The rear cover of a servo motor needs a seal against spray (IP43) where it meets the bracket in front of it. The joint's geometry is settled; all positions are from the motor axis.

- Gap between the two flat faces: 0.75 mm, fixed by metal stops.
- Outline of the cover's face: 60 mm square, each corner cut back to 19.75 mm from the axes, with a 5 mm root radius. Nothing may show outside it. The bracket's casting tapers, so its face ends 0.27 mm inside this outline, save for 32 mm in the middle of the top side.
- The cover presses with a wall 2 mm wide along that outline. It also presses with a boss 9.6 mm across round each collar, solid from there out to the outline, and with a rib 5.5 mm wide that runs inward from the top wall.
- Four round collars, 5.5 mm across, cross the gap on a 55 mm circle, at 60 degrees and every 90.
- The bracket's face has four open recesses, 6.1 mm across, on a 59 mm circle at 32 degrees and every 90.
- Metal near 95 C, some oil mist; the cover comes off for service.
- 20,000 a year.

Both faces are flat and the gap is fixed, so a gasket cut from sheet is enough. Nitrile stands oil mist and this temperature. At 1 mm thick it is squeezed by 25% in the 0.75 mm gap, and the stops keep that the same however hard the screws are turned.

The band follows the outline, 0.5 mm inside it, and is 2.8 mm wide. The cover's wall presses the outer 1.5 mm; the rest gives the cut piece enough body to handle. Round each collar the band widens into an eye with a 5.6 mm hole. The four eyes place the gasket while the cover goes on.

The 0.5 mm keeps the gasket from showing outside the outline. Rubber keeps its volume: of the 1.5 mm under the wall, 25% is displaced, half of it outward, and 1.5 x 0.25 / 2 / 0.75 moves the edge out by 0.25 mm on average and just under 0.4 mm at mid-thickness, so along the wall it stays inside. With an inset of only 0.2 mm the wall would press 1.8 mm, and the edge would move out by 0.3 mm on average, 0.1 mm past the outline.

At the bosses and the rib that is not enough. Straight out from a collar up to 2.9 mm of rubber would be pressed, and the collar lets none of it go inward: 2.9 x 0.25 / 0.75 would move the edge out by nearly 1 mm. Where a boss presses, the outer edge is therefore cut back to 1.2 mm inside the outline, round the corner too. That leaves at most 2.2 mm of rubber straight out from a collar, whose edge moves out by 0.7 mm on average and 1.1 mm at mid-thickness, 0.1 mm short of the outline. Toward the corner more is pressed, but it has two edges to leave by. At each end of a cut-back the wall presses only 0.8 mm, for about 1 mm along the band.

Under the rib the whole 2.8 mm band would be pressed, and its edge would move out by 0.7 mm at mid-thickness. There the band is narrowed to 1.6 mm, so that its edge moves out by 0.4 mm. It is narrowed from the inside, where the wall doesn't press, and on all four sides, so the gasket fits whichever way it is turned on the collars.

The weak spot is beside the four recesses in the bracket. Between recess and corner relief the rubber has under 0.6 mm of metal beneath it. That is where a spray test should look first.

CAD program (FreeCAD, mm):

```python
"""Cover gasket."""

import math
import FreeCAD as App
import Part
from FreeCAD import Vector

SIDE = 60
HALF = SIDE / 2
RELIEF_R, EDGE_R = 5, 2  # the corner reliefs clear an M5 socket head and its key
MOUNT_PCD = 70
GASKET_T = 1
GASKET_INSET = 0.5  # under the wall the squeeze moves the edge out by up to 0.4
GASKET_WEB = 2.8
GASKET_CUT_R, GASKET_CUT_INSET = 7.5, 1.2  # the edge is cut back round each boss, where the collar sends all the rubber outward
GASKET_NECK = 1.6  # the band's width under the cover's rib
COVER_PCD = 55
COVER_ANGLE = 60
COVER_RIB_W, COVER_RIB_X = 5.5, -8.8
STOP_D = 5.5
GASKET_HOLE = STOP_D + 0.1


def turned(u, v, degrees):
    """The point (u, v), turned about the origin."""
    c, s = math.cos(math.radians(degrees)), math.sin(math.radians(degrees))
    return u * c - v * s, u * s + v * c


def circle_of(pcd, count, first=0):
    return [turned(pcd / 2, 0, first + k * 360 / count) for k in range(count)]


MOUNT_HOLES = circle_of(MOUNT_PCD, 4, 45)
COVER_HOLES = circle_of(COVER_PCD, 4, COVER_ANGLE)


def outline(points):
    """A closed outline through (u, v, corner radius), all corners square."""
    corners = [Vector(u, v, 0) for u, v, r in points]
    arcs = []
    for i, corner in enumerate(corners):
        radius = points[i][2]
        back = (corners[i - 1] - corner).normalize()
        ahead = (corners[(i + 1) % len(corners)] - corner).normalize()
        middle = corner + (back + ahead) * (radius * (1 - math.sqrt(0.5)))
        arcs.append((corner + back * radius, middle, corner + ahead * radius))
    edges = []
    for i, (start, middle, end) in enumerate(arcs):
        edges.append(Part.Arc(start, middle, end).toShape())
        edges.append(Part.LineSegment(end, arcs[(i + 1) % len(arcs)][0]).toShape())
    return Part.Face(Part.Wire(edges))


def body_corners(inset=0):
    """The square with four relieved corners, as (x, y, corner radius)."""
    flat, notch = HALF - inset, MOUNT_HOLES[0][0] - RELIEF_R - inset
    edge = max(EDGE_R - inset, 1)
    corner = [(flat, notch, edge), (notch, notch, RELIEF_R + inset), (notch, flat, edge)]
    return [(*turned(x, y, 90 * k), r) for k in range(4) for x, y, r in corner]


def body_section(inset=0):
    return outline(body_corners(inset)).extrude(Vector(0, 0, GASKET_T))


def cover_discs(radius):
    """A disc on each cover hole, its seam facing outward."""
    discs = []
    for x, y in COVER_HOLES:
        centre = Vector(x, y, 0)
        disc = Part.makeCylinder(radius, GASKET_T, centre)
        disc.rotate(centre, Vector(0, 0, 1), math.degrees(math.atan2(y, x)))
        discs.append(disc)
    return discs


def gasket():
    window = body_section(GASKET_INSET + GASKET_WEB)
    for disc in cover_discs(GASKET_HOLE / 2 + GASKET_WEB - 0.05):
        window = window.cut(disc)

    inner = body_section(GASKET_CUT_INSET)
    margin = [disc.cut(inner) for disc in cover_discs(GASKET_CUT_R)]

    # A neck for the rib on every side, so that the gasket fits whichever way it is turned
    width = COVER_RIB_W + 2
    top = HALF - GASKET_INSET - GASKET_NECK
    neck = Part.makeBox(width, GASKET_WEB, GASKET_T, Vector(COVER_RIB_X - width / 2, top - GASKET_WEB, 0))
    neck = neck.makeFillet(1, [e for e in neck.Edges if e.BoundBox.ZLength > GASKET_T / 2])
    necks = []
    for k in range(4):
        side = neck.copy()
        side.rotate(Vector(0, 0, 0), Vector(0, 0, 1), 90 * k)
        necks.append(side)

    shape = body_section(GASKET_INSET)
    for tool in [window] + margin + necks + cover_discs(GASKET_HOLE / 2):
        shape = shape.cut(tool)
    return shape.removeSplitter()


result = gasket()
Part.show(result)
```
